Between belt and winch of a toy crane sits one rotating part: a belt drives it, and it drives the winch gear. All distances run forward from the front face of the flange on its 2 mm axle.

1. The axle is knurled from 0.7 to 11.2 mm.
2. The round belt, 1 mm thick, runs at 4.7 mm and needs a 7 mm radius at its centre.
3. The winch gear has 50 teeth, module 0.5, 20 degrees, shift -0.25. It lies at 7.2 to 9.2 mm, 15 mm away, and is 25.7 mm across. Reduction 5:1.
4. On the winch gear's axis a drum flange, 16 mm across, fills 0.5 to 1.7 mm.
5. Torque is 2.5 mN m when the belt slips.
6. Nothing but the winch gear will keep this part and its axle from sliding forward.
7. Yearly number: 3,000.

Pulley and pinion are one acetal moulding, so no joint between them has to carry the torque. Ten teeth give 5:1. They are shifted out by 0.25 module to suit the gear, which also reduces the undercut and leaves 1 mm of wall round the bore.

The rim is 15.5 mm across and 4 mm wide, centred on the belt. It would overlap the drum's flange, so it begins at 2.7 mm, 1 mm in front of it. Its front face, at 6.7 mm, runs 0.5 mm behind the winch gear. The gear overlaps the rim and so keeps the part and its axle from sliding forward.

A hollow from the back thins the web to 1.5 mm, to avoid a thick section. Two slides form the belt groove, whose floor is at a 6.5 mm radius. The bore is 1.98 mm on the knurl and tapers open to 2.2 mm at the back as a long lead-in.

The part in CadQuery (millimetres):

```python
"""Belt pulley. Belt pulley and winch pinion in one."""

import math
import cadquery as cq

DRAFT = 0.6
PRESS = 0.02                    # of the wheels on their knurls, which carry the torque: the thin acetal hubs stretch 1%
AXLE_D = 2
STOP_T = 0.6
PRESS_BORE, RUN_BORE = AXLE_D - PRESS, 2.2
HUB_D = 5
MODULE, PRESSURE_ANGLE, BACKLASH = 0.5, 20, 0.14
TIP_ROOM = MODULE / 4
END_FLOAT = 0.4
BEAM = 10
THRUST_OUT = BEAM / 2 + END_FLOAT / 2           # back of the axle's flange; every _OUT runs from the middle of the beam that carries the axle
HUB_OUT = THRUST_OUT + STOP_T                   # where the hubs begin
BELT_D = 1
BELT_OUT = 10.5
WINCH_PINION = 10
WINCH_SHIFT = 0.25
PULLEY_D, PULLEY_BELT_R, PULLEY_W, PINION_L = 15.5, 7, 4, 4.5
WHEEL_WEB = 1.5


def tan(degrees):
    return math.tan(math.radians(degrees))


def polar(r, degrees):
    return r * math.cos(math.radians(degrees)), r * math.sin(math.radians(degrees))


def gear_outline(z, teeth, shift=0.0, addendum=MODULE, dedendum=MODULE + TIP_ROOM):
    """Involute spur gear with a tooth on +x."""
    pitch_r, alpha = MODULE * teeth / 2, math.radians(PRESSURE_ANGLE)
    base_r, tip_r, root_r = pitch_r * math.cos(alpha), pitch_r + MODULE * shift + addendum, pitch_r + MODULE * shift - dedendum
    thick = MODULE * (math.pi / 2 + 2 * shift * math.tan(alpha)) - BACKLASH / 2

    def half(r):
        roll = math.acos(min(base_r / r, 1))
        return math.degrees(thick / (2 * pitch_r) + math.tan(alpha) - alpha - math.tan(roll) + roll)

    start, step = max(base_r, root_r), 360 / teeth
    radii = [start + (tip_r - start) * f for f in (0, 0.15, 0.4, 0.7, 1)]
    outline = cq.Workplane("XY", origin=(0, 0, z)).moveTo(*polar(root_r, -half(start)))
    for k in range(teeth):
        mid = k * step
        if start > root_r:
            outline = outline.lineTo(*polar(start, mid - half(start)))
        outline = (
            outline
            .spline([polar(r, mid - half(r)) for r in radii[1:]], includeCurrent=True)
            .threePointArc(polar(tip_r, mid), polar(tip_r, mid + half(tip_r)))
            .spline([polar(r, mid + half(r)) for r in radii[-2::-1]], includeCurrent=True)
        )
        if start > root_r:
            outline = outline.lineTo(*polar(root_r, mid + half(start)))
        outline = outline.threePointArc(polar(root_r, mid + step / 2), polar(root_r, mid + step - half(start)))
    return outline.close()


def groove_section(bottom_r, rim_r, z, round_r, flare=20):
    """A round-bottomed V groove, as (radius, height)."""
    dr, dz = polar(round_r, 90 + flare)
    centre, out = bottom_r + round_r, rim_r + 0.5
    wide = dz + (out - centre - dr) * tan(flare)
    return (
        cq.Workplane("XZ")
        .moveTo(centre + dr, z + dz)
        .threePointArc((bottom_r, z), (centre + dr, z - dz))
        .lineTo(out, z - wide)
        .lineTo(out, z + wide)
        .close()
    )


def dish_section(inner_r, outer_r, face_z, floor_z):
    """The drafted hollow between a wheel's hub and rim."""
    lean = abs(face_z - floor_z) * tan(3)
    return (
        cq.Workplane("XZ")
        .polyline([(inner_r, face_z), (outer_r, face_z), (outer_r - lean, floor_z), (inner_r + lean, floor_z)])
        .close()
    )


groove_z = BELT_OUT - HUB_OUT
back, face = groove_z - PULLEY_W / 2, groove_z + PULLEY_W / 2
dish = dish_section(HUB_D / 2 + 0.04, PULLEY_BELT_R - 2, back, face - WHEEL_WEB).revolve(360, (0, 0, 0), (0, 1, 0))
groove = groove_section(PULLEY_BELT_R - BELT_D / 2, PULLEY_D / 2, groove_z, BELT_D / 2 + 0.05).revolve(360, (0, 0, 0), (0, 1, 0))
pinion = gear_outline(face, WINCH_PINION, WINCH_SHIFT).extrude(PINION_L)
lead_in = cq.Workplane(obj=cq.Solid.makeCone(RUN_BORE / 2, PRESS_BORE / 2, back))

pulley = (
    cq.Workplane("XY")
    .circle(HUB_D / 2)
    .extrude(back, taper=-DRAFT)
    .union(cq.Workplane("XY", origin=(0, 0, back)).circle(PULLEY_D / 2).extrude(PULLEY_W))
    .cut(dish)
    .cut(groove)
    .union(pinion)
    .cut(cq.Workplane("XY").circle(PRESS_BORE / 2).extrude(face + PINION_L))
    .cut(lead_in)
)

result = pulley
```
